Fixed body of a vacuum valve in the front wall of a glass chamber. Lengths run outward from its bearing face.

- Wall: 12 mm glass, 21 mm hole; a 31 mm soft seal each side, 2.5 thick when squeezed. All fastening from inside.
- Shut-off ring, hand-turned: bores 15.6 and 12.6 mm joined by a 90° cone at 35.7 to 37.2; M12 x 1 at 44.5 to 50. It moves out 1.5 mm, then meets a stop collar 5.5 long.
- O-rings of 1.5 mm cord, 13 and 10 mm bore, seal in those bores.
- Gauge (up) and air bleed (right): R1/8 threads, 20 out. They must not share the waste's passage.
- Inside: a 6 mm soft suction tube.
- Outside: hose of 6 to 8 mm bore, never twisted; 50 N push.
- Passage to pump: 7.1 mm² or more at 68 kPa vacuum.
- Solvents; 1,000 a year.

The hose must not twist, so this body stands still and only the ring turns. It is turned from PP bar, with barb, threads, lands and cone cut in one chucking so that they run true to each other.

An M20 x 1.5 shank passes the glass, 24 mm long for wall, seals and a nut. Two 5 mm bores enter it. One carries air and waste, and begins with a 5.8 mm counterbore, 8 deep, that grips the suction tube. The other is a dry gallery to the gauge and bleed ports. At least 1.7 mm of wall parts them.

Waste leaves by a 2.5 mm cross hole at 35, passes the 90° cone and re-enters by another at 39. Each opens at both ends, 9.8 mm² in all. The O-ring grooves, one each side of the cone, squeeze the cord by 13%.

Beyond the M12 thread, a finer M10 x 0.75 carries the stop collar. The barb's crests rise from 7.5 to 9 mm, to suit both hose sizes.

The part in build123d (millimetres):

```python
"""Valve block."""

from math import cos, radians, tan
from build123d import *

EDGE = 0.5  # chamfer on turned and moulded ends
RELIEF_W = 1.6  # groove at the end of a turned thread
POINT = 118  # drill point
BLOCK_D, BLOCK_L = 31, 28
WALL_THREAD = 20
WALL_SHANK = 24
AIR_BORE, WASTE_OFF, GALLERY_OFF = 5, -2, 5.1  # two bores from the basin: one for air and waste, and a dry gallery for gauge and bleed
CROSS_HOLE, INLET_Z, OUTLET_Z, HOSE_BORE = 2.5, 35, 39, 4
CONE_D, CONE_Z, THROAT_D, THROAT_W = 14, 36.5, 10, 3.15  # 90 degree cone
ORING_GROOVE = 2
GLAND_DEPTH = 1.3
GLAND_PLAY = 0.2
REAR_ORING, REAR_ORING_Z, REAR_LAND_END = 13, 31.5, 33.5
FRONT_ORING, FRONT_ORING_Z, FRONT_LAND_END = 10, 42.3, 44
RING_END = 50
RING_THREAD, RING_PITCH, RING_TRAVEL = 12, 1, 1.5  # M12 x 1
COLLAR_L = 5.5
COLLAR_THREAD = 10
FINE_PITCH = 0.75
BARBS, BARB_L, BARB_STEP = (7.5, 8, 9, 9), 3.5, 1.2  # crests from the tip, for hose of 6 to 8 bore
PIPE_D = 9.73
PIPE_DRILL = 8.8
BRANCH_Z, BRANCH_TAP, BRANCH_DRILL = 20, 8.4, 9.8  # ports for gauge and bleed
SIPHON_SEAT = 5.8
SIPHON_GRIP = 8
WASTE_AT, GALLERY_AT = [(off * cos(radians(45)),) * 2 for off in (WASTE_OFF, GALLERY_OFF)]  # on the diagonal between gauge and bleed
DOWN = (Align.CENTER, Align.CENTER, Align.MAX)


def section(*points):
    """Half section of a round piece, from (diameter, z) points."""
    with BuildSketch(Plane.XZ) as half:
        with BuildLine():
            Polyline([(d / 2, z) for d, z in points], close=True)
        make_face()
    return half.sketch.face()


def point_depth(d, angle=POINT):
    return d / 2 / tan(radians(angle / 2))


def drilled(d, depth):
    """A blind hole down from z = 0, with the drill's point."""
    with BuildPart() as hole:
        revolve(section((0, 0), (d, 0), (d, -depth), (0, -depth - point_depth(d))), Axis.Z)
    return hole.part


def groove(d, z, width=RELIEF_W):
    """What a grooving tool takes, down to diameter d, from z upward."""
    return section((d, z), (2 * d, z), (2 * d, z + width), (d, z + width))


def root(d, pitch):
    return d - 1.3 * pitch


REAR_BORE, FRONT_BORE = REAR_ORING + 2 * GLAND_DEPTH, FRONT_ORING + 2 * GLAND_DEPTH
REAR_LAND, FRONT_LAND = REAR_BORE - GLAND_PLAY, FRONT_BORE - GLAND_PLAY
THROAT_Z = CONE_Z + point_depth(CONE_D - FRONT_LAND, 90)
COLLAR_Z = RING_END + RING_TRAVEL
BARB_Z = COLLAR_Z + COLLAR_L
BARB_END = BARB_Z + len(BARBS) * BARB_L
BARB_PROFILE = [p for n, d in enumerate(BARBS) for p in ((d - BARB_STEP, BARB_END - n * BARB_L), (d, BARB_END - (n + 0.65) * BARB_L))]
BLOCK_PROFILE = [(BARBS[-1], BARB_Z), (COLLAR_THREAD, BARB_Z - EDGE), (COLLAR_THREAD, COLLAR_Z), (RING_THREAD - EDGE, COLLAR_Z),
                 (RING_THREAD, COLLAR_Z - EDGE / 2), (RING_THREAD, FRONT_LAND_END), (FRONT_LAND, FRONT_LAND_END), (FRONT_LAND, THROAT_Z),
                 (CONE_D, CONE_Z), (CONE_D, REAR_LAND_END + EDGE), (REAR_LAND, REAR_LAND_END), (REAR_LAND, BLOCK_L),
                 (BLOCK_D - 4, BLOCK_L), (BLOCK_D, BLOCK_L - 2), (BLOCK_D, 0)]
BLOCK_GROOVES = [(root(COLLAR_THREAD, FINE_PITCH), COLLAR_Z, RELIEF_W), (root(RING_THREAD, RING_PITCH), FRONT_LAND_END, RELIEF_W),
                 (FRONT_ORING, FRONT_ORING_Z - ORING_GROOVE / 2, ORING_GROOVE), (THROAT_D, THROAT_Z, THROAT_W),
                 (REAR_ORING, REAR_ORING_Z - ORING_GROOVE / 2, ORING_GROOVE)]
SHANK_PROFILE = [(WALL_THREAD - 2, -WALL_SHANK), (WALL_THREAD, 1 - WALL_SHANK), (WALL_THREAD, 0)]
BRANCHES = [(0, 1, 0), (1, 0, 0)]  # gauge, bleed
CROSSINGS = [(INLET_Z, (1, 1, 0)), (OUTLET_Z, (1, -1, 0))]
BORES = [(WASTE_AT, SIPHON_SEAT, SIPHON_GRIP), (WASTE_AT, AIR_BORE, WALL_SHANK + INLET_Z), (GALLERY_AT, AIR_BORE, WALL_SHANK + BRANCH_Z + 1)]

with BuildPart() as block:
    revolve(section((0, BARB_END), *BARB_PROFILE, *BLOCK_PROFILE, *reversed(SHANK_PROFILE), (0, -WALL_SHANK)), Axis.Z)
    revolve([groove(*sizes) for sizes in BLOCK_GROOVES], Axis.Z, mode=Mode.SUBTRACT)
    with Locations((0, 0, BARB_END)):
        add(drilled(HOSE_BORE, BARB_END - OUTLET_Z), mode=Mode.SUBTRACT)
    for at, d, depth in BORES:
        with Locations(Plane((*at, -WALL_SHANK), z_dir=(0, 0, -1))):
            add(drilled(d, depth), mode=Mode.SUBTRACT)
    with Locations(*[Plane((0, 0, z), z_dir=way) for z, way in CROSSINGS]):
        Hole(CROSS_HOLE / 2)
    with Locations(*[Plane(Vector(way) * BLOCK_D / 2 + (0, 0, BRANCH_Z), z_dir=way) for way in BRANCHES]):
        Cylinder(PIPE_D / 2, BRANCH_TAP, align=DOWN, mode=Mode.SUBTRACT)
        add(drilled(PIPE_DRILL, BRANCH_DRILL), mode=Mode.SUBTRACT)

result = block.part
```
